This frame turns about the outer axis (x) of a sensor table and carries the inner axis (z). Datum: their crossing. Millimetres; screws at 45°; 50 a year.
- At x = ±34.5: a shaft, 10 spigot, four M2.5 at radius 9.5, one 2.5 dowel at y = ±9.5.
- Each end of z: a bearing insert, 26 spigot from 31, 37 flange on 38.5, four M2 at radius 15.5. Its cap sits at 54: 38 spigot, four M2 at radius 21.
- Upper end only: a 3 pin at radius 15.5, 70° from x; a cup's ears, 9.6 wide, from 50 and out to radius 21.5, at 80°, 180°, 280°.
- Inside turns a carrier, 59 high, 28 in radius, with 32 N on it. Its sensor's lead rises to z = 35, outside radius 19.
- Two 1.5 cables run from the +x shaft to each end.
- M5 balance weights go at the lower end; a 3 x 2 magnet at x = 34.5, z = −29.
Stay within 62 of x.

Two pairs of seats must line up and cross squarely, so the frame is one closed piece, milled from 7075 with the seats finished last, each pair in line.

The window is 59 x 74 mm, which clears the 28 mm turning radius by 1.5 mm. That leaves side bars 5 mm thick. They swell to hubs of 14.5 mm radius, because the bars, 22 mm deep, would leave only 0.25 mm of metal outside the dowels.

The drums are 47 mm across, 4.5 mm of wall round the 38 mm bore, and end at 54 mm. Their corner lies 58.9 mm from x, inside the limit. Inside the window they continue as bosses of 17.5 mm radius, again 4.5 mm round the 26 mm seats.

The cables lie in a groove 4 mm wide and 2.5 mm deep in the +x bar, which opens into both drums. Four pegs beside the lower drum take the balance weights, blended into it with 3.5 mm corners for a 6 mm cutter.

The model, in build123d:

```python
"""Outer frame."""

import math
from build123d import *

EDGE = 0.3  # edge break and lead-in
BLEND = 3.5  # inside corners left by a 6 mm cutter
SMALL_BLEND = 2.2  # inside corners left by a 4 mm cutter
BALL_BLEND = 3  # root radius left by a 6 mm ball mill
PITCH = {2: 0.4, 2.5: 0.45, 3: 0.5, 4: 0.7, 5: 0.8}
DOWEL_PRESS = 2.48
SENSOR_R = 29
FRAME_W, FRAME_H, FRAME_D, FRAME_R = 69, 87, 22, 7
WINDOW_W, WINDOW_H = 59, 74
HUB_R = 14.5
BOSS_R, BOSS_Z = 17.5, 32  # inner end of the frame's drums
PEG_R, PEG_Z = 4.3, 50.5
PEGS = [(x, y) for x in (-21.5, 21.5) for y in (-17, 17)]
DUCT_W, DUCT_X, DUCT_Z, DUCT_R, DUCT_START = 4, 32, 41, 7, 24.8  # cable groove in the window
FEED_SLOT_Z, FEED_SLOT_W = (46.5, 50), 3.2  # wire feed slot in the upper drum
MAGNET_H = 2
MAGNET_POCKET_D = 3.1
CHEEK_Z = 27.5
FRAME_TRIM = (5, 8)
DRUM_R, DRUM_END = 23.5, 26.5
DRUM_BORE, DRUM_FLOOR, DRUM_SEAT = 38, 11, 26
CAP_T = 2
CAP_SCREW_R = 21
CHANNEL_IN, CHANNEL_OUT, CHANNEL_W, FRAME_MOUTH_W = 17, 21.7, 13, 4.6  # in the frame it narrows under the drum's floor
CHANNEL_FOOT = 6.5
HOUSING_SCREW_R, HOUSING_SCREW_L, HOUSING_GRIP, CAP_SCREW_L = 15.5, 5, 1.2, 6
FLANGE_SCREW_R = 9.5
SPIGOT_D = 10
STOP_R = 15.5
STOP_ANGLE = 70
STOP_HOLE_Z = 7.7
STOP_PIN_SLIP = 3.03
WRAP_Z = 22.5
WRAP_EARS = (80, 180, 280)
WRAP_POCKET_W = 10
ON_FLOOR = (Align.CENTER, Align.CENTER, Align.MIN)
HANGING = (Align.CENTER, Align.CENTER, Align.MAX)
UPPER_DRUM = Plane((0, 0, CHEEK_Z), x_dir=(1, 0, 0), z_dir=(0, 0, 1))
LOWER_DRUM = Plane((0, 0, -CHEEK_Z), x_dir=(1, 0, 0), z_dir=(0, 0, -1))
NEAR_HUB = Plane((FRAME_W / 2, 0, 0), x_dir=(0, 1, 0), z_dir=(1, 0, 0))
FAR_HUB = Plane((-FRAME_W / 2, 0, 0), x_dir=(0, -1, 0), z_dir=(-1, 0, 0))


def polar(radius, angle):
    return radius * math.cos(math.radians(angle)), radius * math.sin(math.radians(angle))


def square(radius, start=45):
    """Four places on a bolt circle."""
    return [polar(radius, start + 90 * k) for k in range(4)]


STOP_AT = polar(STOP_R, STOP_ANGLE)


def half_section(*points):
    """A (radius, height) outline to revolve about z."""
    with BuildSketch(Plane.XZ) as outline:
        Polygon(*points, align=None)
    return outline.sketch


def tap_depths(d, screw):
    """Full thread and drilled depth of a blind hole that a screw enters so far."""
    return round(screw + 1.5 * PITCH[d], 1), round(screw + 3.2 * PITCH[d], 1)


def drill_point(d):
    return d / 2 / math.tan(math.radians(70))


def tapped_hole(d, screw, drilled=None):
    """A tapped hole from z = 0 down, with its drill's point."""
    thread, depth = tap_depths(d, screw)
    depth, core = drilled or depth, d - PITCH[d]
    with BuildPart() as hole:
        revolve(half_section((0, 0), (d / 2, 0), (d / 2, -thread), (core / 2, -thread), (core / 2, -depth), (0, -depth - drill_point(core))), Axis.Z)
    return hole.part


def barrel_on_bar(radius, bar):
    """A circle that blends into a bar along x."""
    reach = math.sqrt((radius + BLEND) ** 2 - (bar / 2 + BLEND) ** 2) + 1
    with BuildSketch() as outline:
        Circle(radius)
        Rectangle(2 * reach, bar)
        fillet([v for v in outline.vertices() if abs(abs(v.Y) - bar / 2) < 0.01 and abs(v.X) < reach - 0.5], BLEND)
    return outline.sketch


def wall_pockets(width, angles, play=0):
    """Pockets in the wall of a drum's bore."""
    with BuildSketch() as pockets:
        with Locations(*[Rot(0, 0, angle) for angle in angles]), Locations(((CHANNEL_IN + CHANNEL_OUT) / 2, 0)):
            RectangleRounded(CHANNEL_OUT - CHANNEL_IN - 2 * play, width - 2 * play, SMALL_BLEND - play)
    return pockets.sketch


def drum_room(mouth_w, pockets):
    """All that is cut out of a drum: seat, bore, cable channel and tapped holes. The upper drum also has pockets for the cup's ears, and the hole of the 3 mm pin."""
    seat, bore = DRUM_SEAT / 2, DRUM_BORE / 2
    with BuildPart() as room:
        revolve(half_section((0, 0), (seat, 0), (seat, DRUM_FLOOR - EDGE), (seat + EDGE, DRUM_FLOOR), (bore, DRUM_FLOOR),
                             (bore, DRUM_END - EDGE), (bore + EDGE, DRUM_END), (0, DRUM_END)), Axis.Z)
        for width, foot, top in ((CHANNEL_W, DRUM_FLOOR, DRUM_END), (mouth_w, CHANNEL_FOOT, DRUM_FLOOR)):
            with BuildSketch(Plane.XY.offset(foot)):
                add(wall_pockets(width, [0]))
            extrude(amount=top - foot)
        with Locations(*[(x, y, DRUM_FLOOR) for x, y in square(HOUSING_SCREW_R)]):
            add(tapped_hole(2, HOUSING_SCREW_L - HOUSING_GRIP))
        with Locations(*[(x, y, DRUM_END) for x, y in square(CAP_SCREW_R)]):
            add(tapped_hole(2, CAP_SCREW_L - CAP_T))
        if pockets:
            with BuildSketch(Plane.XY.offset(WRAP_Z)):
                add(wall_pockets(WRAP_POCKET_W, pockets))
            extrude(amount=DRUM_END - WRAP_Z)
            with Locations((*STOP_AT, STOP_HOLE_Z)):
                Cylinder(STOP_PIN_SLIP / 2, DRUM_FLOOR - STOP_HOLE_Z, align=ON_FLOOR)
    return room.part


def shaft_seat(wall, spigot_depth, dowel_depth):
    """Holes for a stub shaft: spigot, dowel and four M2.5."""
    with BuildPart() as holes:
        revolve(half_section((0, 0), (SPIGOT_D / 2 + EDGE, 0), (SPIGOT_D / 2, -EDGE), (SPIGOT_D / 2, -spigot_depth), (0, -spigot_depth)), Axis.Z)
        with Locations(*square(FLANGE_SCREW_R)):
            Cylinder(2.5 / 2, wall, align=HANGING)
        with Locations((FLANGE_SCREW_R, 0)):
            Cylinder(DOWEL_PRESS / 2, dowel_depth, align=HANGING)
    return holes.part


def peg_plan(to_bar):
    """The four pegs, blended into the lower drum and, beside the bar, into that too."""
    x, y = PEGS[-1]
    span, a, b = math.hypot(x, y), DRUM_R + BLEND, PEG_R + BLEND
    turn = math.degrees(math.acos((span ** 2 + a ** 2 - b ** 2) / (2 * span * a)))
    ahead, behind = (polar(a, math.degrees(math.atan2(y, x)) + s * turn) for s in (1, -1))
    if to_bar:
        behind = (x + math.sqrt(b ** 2 - (y - FRAME_D / 2 - BLEND) ** 2), FRAME_D / 2 + BLEND)
    with BuildSketch() as plan:
        Polygon((0, 0), *([(behind[0], 0)] if to_bar else []), behind, (x, y), ahead, align=None)
        with Locations(ahead, behind):
            Circle(BLEND, mode=Mode.SUBTRACT)
        with Locations((x, y)):
            Circle(PEG_R)
        mirror(about=Plane.YZ)
        mirror(about=Plane.XZ)
        Circle(DRUM_R)
    return plan.sketch


def duct_outline():
    with BuildSketch(Plane.XZ) as outline:
        with Locations(((DUCT_START - DUCT_R + DUCT_X) / 2, 0)):
            RectangleRounded(DUCT_X - DUCT_START + DUCT_R, 2 * DUCT_Z, DUCT_R)
    return outline.sketch


end, bar = CHEEK_Z + DRUM_END, (FRAME_W - WINDOW_W) / 2
with BuildPart() as frame:
    # The closed frame, with the pegs' webs at its lower bar
    with BuildSketch(Plane.XY.offset(-WINDOW_H / 2)):
        add(peg_plan(to_bar=True))
    extrude(amount=(WINDOW_H - FRAME_H) / 2)
    with BuildSketch(Plane.XY.offset(WINDOW_H / 2)):
        add(barrel_on_bar(DRUM_R, FRAME_D))
    extrude(amount=(FRAME_H - WINDOW_H) / 2)
    Box(FRAME_W, FRAME_D, FRAME_H)
    for hub in (NEAR_HUB, FAR_HUB):
        with BuildSketch(hub):
            add(barrel_on_bar(HUB_R, FRAME_D), rotation=90)
        extrude(amount=-bar)
    with BuildSketch(Plane.XZ):
        RectangleRounded(FRAME_W, FRAME_H, FRAME_R)
        RectangleRounded(WINDOW_W, WINDOW_H, BLEND, mode=Mode.SUBTRACT)
    extrude(amount=FRAME_W, both=True, mode=Mode.INTERSECT)
    # Drums with their inner bosses
    with BuildSketch(Plane.XZ) as half:
        Polygon((0, BOSS_Z), (BOSS_R, BOSS_Z), (BOSS_R, WINDOW_H / 2), (DRUM_R, WINDOW_H / 2), (DRUM_R, end), (0, end), align=None)
        fillet(half.vertices().sort_by_distance((BOSS_R, WINDOW_H / 2))[0], BALL_BLEND)
        mirror(about=Plane.XZ)
    revolve(axis=Axis.Z)
    # Pegs for the trim weights
    with BuildSketch(Plane.XY.offset(-FRAME_H / 2)):
        add(peg_plan(to_bar=False))
    extrude(amount=FRAME_H / 2 - PEG_Z)
    with Locations(*[Location((x, y, -PEG_Z), (180, 0, 0)) for x, y in PEGS]):
        add(tapped_hole(*FRAME_TRIM), mode=Mode.SUBTRACT)
    # Inside of the drums, and the seats of the shafts on x
    for drum, pockets in ((UPPER_DRUM, WRAP_EARS), (LOWER_DRUM, ())):
        with Locations(drum.location):
            add(drum_room(FRAME_MOUTH_W, pockets), mode=Mode.SUBTRACT)
    with Locations(NEAR_HUB.location, FAR_HUB.location):
        add(shaft_seat(bar, bar, bar), mode=Mode.SUBTRACT)
    # Cable groove from the near hub to both drums
    extrude(duct_outline(), amount=DUCT_W / 2, both=True, mode=Mode.SUBTRACT)
    with BuildSketch(Plane.YZ.offset(CHANNEL_OUT - SMALL_BLEND)):
        SlotCenterPoint((0, sum(FEED_SLOT_Z) / 2), (0, FEED_SLOT_Z[1]), FEED_SLOT_W)
    extrude(amount=DRUM_R, mode=Mode.SUBTRACT)
    with Locations(Location((FRAME_W / 2, 0, -SENSOR_R), (0, 90, 0))):
        Cylinder(MAGNET_POCKET_D / 2, MAGNET_H, align=HANGING, mode=Mode.SUBTRACT)

result = frame.part
```
